- Back and both sides of an IP65 connector box on a robot's base; 1,500 a year.
- Datum: middle of the box's foot, on the mounting face, halfway through the hood's 5 mm floor.
- Closed by a folded hood, 380 mm wide, 274 mm high inside, 230 mm deep at the foot, its front leaning back 14°.
- Mounting face: M8 threads at heights 24 (±160 across) and 255 (±105); M8 earth stud at height 130, 160 to the left.
- Cable gland from the base: 70 mm body at height 70, four M5 screws on a 74 mm square.
- Circuit board, 160 x 130 mm, centred at height 200, on six pressed standoffs.
- Right side, as height / distance out:
  - motor socket, 50 x 170 mm, at 122 / 112, four M5;
  - three round sockets, 23 mm bodies, at 170 / 40, 112 / 48 and 48 / 68, four M3 each.

Back and sides come from one sheet of 5 mm mild steel with two bends. The box then has no corner seams at the back, where it sits against the base and no torch could reach after mounting. The only seams run along the hood.

The sides stand 380 mm apart outside, flush with the hood's edges. They are 273 mm high, to stand between its floor and roof, and their front edges are cut to the 14° lean. That leaves 0.5 mm of play at the floor, the roof and the front. A folded hood can easily come out 0.5 mm tight, and a sheet of the full 274 mm would then be 0.5 mm too high to go in. The weld fills the gaps.

The large holes are laser-cut flat, before bending; threads and standoff holes follow in a jig. The motor socket's window, 51 x 171 mm, is turned parallel to the leaning edge; upright it would come closer to the front at the top. Gland and board sit one above the other on the back.

The sheet is thick enough to tap for the M5 and M3 screws, so they need no nuts. Powder coat comes after welding, threads masked. A 16 mm circle round the earth stud's hole, on the inside, is masked too: the stud earths the box there, and paint would insulate it.

The part in build123d (millimetres):

```python
"""Box back. The origin lies on the mounting face, 139.5 mm above the datum; x points right, y up, z out from that face."""

from collections import namedtuple
from math import cos, radians, tan
from build123d import *

EDGE_BREAK = (0.5, 45)
PITCH = {3: 0.5, 4: 0.7, 5: 0.8, 6: 1, 8: 1.25, 10: 1.5, 12: 1.75, 16: 2, 20: 2.5, 24: 3}
BOX_DEPTH = 230
BOX_WIDTH = 380
BOX_HEIGHT = 279
BOX_SLOPE = 14
PANEL_T = 5
BOX_PLAY = 0.5  # between the sheet and the hood's floor, roof and front, each; the weld fills it
ENTRY_Z = 70
ENTRY_D = 70
BOARD_HOLES = [(x, y) for x in (-74, 0, 74) for y in (-59, 59)]
DOWN = (Align.CENTER, Align.CENTER, Align.MAX)
WAYS = {"+X": (1, 0, 0), "-X": (-1, 0, 0), "+Y": (0, 1, 0), "-Y": (0, -1, 0), "+Z": (0, 0, 1), "-Z": (0, 0, -1)}
MIDDLE = ((0, 0),)
Cut = namedtuple("Cut", "kind face spots size depth inner pitch lead", defaults=[0, 0, EDGE_BREAK])


def on(way, x=0, y=0, z=0):
    """The face through a point that looks that way."""
    return Plane((x, y, z), x_dir=(0, 1, 0) if "X" in way else (1, 0, 0), z_dir=WAYS[way])


def grid(dx, dy, x=0, y=0):
    return [(x + sx * dx / 2, y + sy * dy / 2) for sx in (-1, 1) for sy in (-1, 1)]


def drilled(face, d, depth, spots=MIDDLE, pilot=0):
    return Cut("drill", face, spots, d, depth, pilot)


def tapped(face, thread, depth, spots=MIDDLE):
    return Cut("tap", face, spots, thread, depth, pitch=PITCH[thread])


def core_depth(cut):
    return max(cut.inner, cut.depth + 2 * cut.pitch)


def machine(cuts):
    """Takes the seats and holes out of the part that is being built."""
    tools = []
    for cut in cuts.values():
        with BuildPart() as tool:
            if cut.kind == "slot":
                with BuildSketch():
                    SlotCenterPoint((Vector(cut.spots[0]) + Vector(cut.spots[1])) / 2, cut.spots[1], cut.size)
                extrude(amount=-cut.depth)
            elif isinstance(cut.size, tuple):
                Box(*cut.size, cut.depth, align=DOWN)
                if cut.kind == "face":
                    fillet(tool.edges().filter_by(Axis.Z), 10)
            else:
                Cylinder(cut.size / 2, cut.depth, align=DOWN)
            if cut.kind == "tap":
                Cylinder((cut.size - cut.pitch) / 2, core_depth(cut), align=DOWN)
            if cut.kind == "tap" and cut.inner:
                with Locations((0, 0, -cut.inner)):
                    Cone(0, (cut.size - cut.pitch) / 2, 0.18 * (cut.size - cut.pitch), align=DOWN)
            if cut.kind == "drill" and cut.inner:
                with Locations((0, 0, -cut.depth)):
                    Cone(cut.inner / 2, cut.size / 2, 0.3 * (cut.size - cut.inner), align=DOWN)
            if cut.kind == "ream":
                Cylinder(cut.size / 2 - 0.1, cut.depth + 1, align=DOWN)
            if cut.kind in ("bore", "notch"):
                length, slope = cut.lead[0], tan(radians(cut.lead[1]))
                Cone(cut.size / 2 - 0.5 * slope, cut.size / 2 + length * slope, length + 0.5, align=DOWN)
        tools += [cut.face.location * Pos(*spot) * tool.part for spot in (MIDDLE if cut.kind == "slot" else cut.spots)]
    add(tools, mode=Mode.SUBTRACT)


Strip = namedtuple("Strip", "line thickness width radius")


def fold(strip):
    """Bent sheet: the middle line of its section lies in xz, its width along y."""
    with BuildSketch(Plane.XZ) as section:
        with BuildLine():
            FilletPolyline(*strip.line, radius=strip.radius + strip.thickness / 2)
        trace(line_width=strip.thickness)
    extrude(section.sketch, strip.width / 2, both=True)


BOX_MOUNTS = [(s * y, z) for y, z in ((160, -24), (105, 24 - BOX_HEIGHT)) for s in (-1, 1)]
EARTH_AT = (160, -130)
BOX_LEAN = tan(radians(BOX_SLOPE))
HOOD = Strip([(0, 0), (-BOX_DEPTH, 0), (BOX_HEIGHT * BOX_LEAN - BOX_DEPTH, BOX_HEIGHT), (0, BOX_HEIGHT)], PANEL_T, BOX_WIDTH, PANEL_T)
BACK_X, BACK_H = (BOX_WIDTH - PANEL_T) / 2, BOX_HEIGHT - PANEL_T - 2 * BOX_PLAY
BACK = Strip([(-BACK_X, BOX_DEPTH), (-BACK_X, PANEL_T / 2), (BACK_X, PANEL_T / 2), (BACK_X, BOX_DEPTH)], PANEL_T, BACK_H, PANEL_T)
BACK_WALL, SOCKET_WALL = on("+Z", 0, -BOX_HEIGHT / 2, PANEL_T), on("+X", BOX_WIDTH / 2, -BOX_HEIGHT / 2)
MOTOR_SOCKET = (50, 170)
ROUND_SOCKET_SCREWS = (26, 26)
BOARD_Z = 200
MOTOR_SOCKET_SEAT = on("+X", *SOCKET_WALL.from_local_coords((122, 112, 0))).rotated((90 - BOX_SLOPE, 0, 0))
ROUND_SOCKETS = {"data": (170, 40), "spindle sensors": (112, 48), "spindle power": (48, 68)}
BACK_HOLES = {
    "mounts": drilled(BACK_WALL, 8.5, PANEL_T, [(-y, -z) for y, z in (*BOX_MOUNTS, EARTH_AT)]),
    "cable entry": drilled(BACK_WALL, ENTRY_D + 1, PANEL_T, [(0, ENTRY_Z)]),
    "motor socket": Cut("window", MOTOR_SOCKET_SEAT, MIDDLE, (MOTOR_SOCKET[0] + 1, MOTOR_SOCKET[1] + 1), PANEL_T),
    "round sockets": drilled(SOCKET_WALL, 24, PANEL_T, list(ROUND_SOCKETS.values())),
}
BACK_THREADS = {
    "motor socket threads": tapped(MOTOR_SOCKET_SEAT, 5, PANEL_T + 2, grid(40, MOTOR_SOCKET[1] + 20)),
    "round socket threads": tapped(SOCKET_WALL, 3, PANEL_T + 2, [spot for middle in ROUND_SOCKETS.values() for spot in grid(*ROUND_SOCKET_SCREWS, *middle)]),
    "cable entry threads": tapped(BACK_WALL, 5, PANEL_T + 2, grid(ENTRY_D + 4, ENTRY_D + 4, 0, ENTRY_Z)),
    "standoffs": drilled(BACK_WALL, 4.2, PANEL_T + 1, [(x, BOARD_Z + y) for x, y in BOARD_HOLES]),
}


def side_outline():
    """What the hood encloses, less the play, up from its middle and out from the mounting face."""
    front = BOX_DEPTH - BOX_HEIGHT / 2 * BOX_LEAN - (PANEL_T / 2 + BOX_PLAY) / cos(radians(BOX_SLOPE))
    with BuildSketch() as outline:
        Polygon((-BACK_H / 2, 0), (BACK_H / 2, 0), *((y, front - y * BOX_LEAN) for y in (BACK_H / 2, -BACK_H / 2)), align=None)
        fillet(outline.vertices().filter_by_position(Axis.Y, 1, BOX_DEPTH), HOOD.radius)
    return outline.sketch


with BuildPart() as back:
    fold(BACK)
    extrude(Plane.YZ * side_outline(), BOX_WIDTH, both=True, mode=Mode.INTERSECT)
    machine(BACK_HOLES | BACK_THREADS)

result = back.part
```
